Design the axle for a toothed-belt idler that turns at up to 375 rpm under 1.2 kN of belt pull. The pulley has a 24 mm bore with a keyway for an 8 x 7 x 28 mm key and fills a housing fork 34 mm wide. A ball bearing of 20 x 42 x 12 mm sits directly on each side of the fork. Its outer ring can slide in the housing, so the axle must hold both inner rings. The housing is 80 mm wide over all. Ten are needed a year.

Both bearings go on from the ends, so the axle is thickest in the middle. The pulley's seat is 23.98 mm across and 34 mm long, and its two shoulders stop the inner rings. Outside them the seats are 20.01 mm, a light press, up to 29 mm from the middle. The last few millimetres drop to 19.98 mm, so a ring slips on by hand before it is pressed.

A circlip groove, 19 mm in diameter and 1.3 mm wide, lies just outside each bearing. The keyway is 4 mm deep. At 68 mm over all, the axle ends inside the housing.

Stress doesn't decide the size. At the shoulder, 600 N x 6 mm bends the 20 mm section with about 5 MPa. C45 bar is turned from both ends, the keyway milled and the surface blackened.

The part in CadQuery (millimetres):

```python
"""Idler axle."""

import cadquery as cq

FORK_W = 34
BEARING = (20, 42, 12)
CLIP_X, AXLE_D, AXLE_GROOVE, AXLE_SLOT = FORK_W / 2 + BEARING[2], BEARING[0] + 0.01, 19, 1.3  # k6, DIN 471
AXLE_END = 34
PULLEY_BORE = 24
SLIP = 0.02
KEY_L = 28
AXLE_KEY = (8, 7, 4)
LEAD_IN = 0.5


def boss(start, d, length):
    return cq.Workplane("YZ", origin=(start, 0, 0)).circle(d / 2).extrude(length)


def keyway(d, at, key):  # DIN 6885, on top of a shaft along x
    return cq.Workplane("XY", origin=(at, 0, d / 2 - key[2])).slot2D(KEY_L, key[0]).extrude(key[1])


start = -AXLE_END
end = AXLE_END

part = (
    boss(start, BEARING[0] - SLIP, end - start)
    .faces("<X or >X")
    .edges()
    .chamfer(LEAD_IN)
    .union(boss(-CLIP_X, AXLE_D, 2 * CLIP_X))
    .union(boss(-FORK_W / 2, PULLEY_BORE - SLIP, FORK_W))
)
for x in (CLIP_X, -CLIP_X - AXLE_SLOT):
    part = part.cut(
        cq.Workplane("YZ", origin=(x, 0, 0))
        .circle(BEARING[0])
        .circle(AXLE_GROOVE / 2)
        .extrude(AXLE_SLOT)
    )

result = part.cut(keyway(PULLEY_BORE, 0, AXLE_KEY))
```
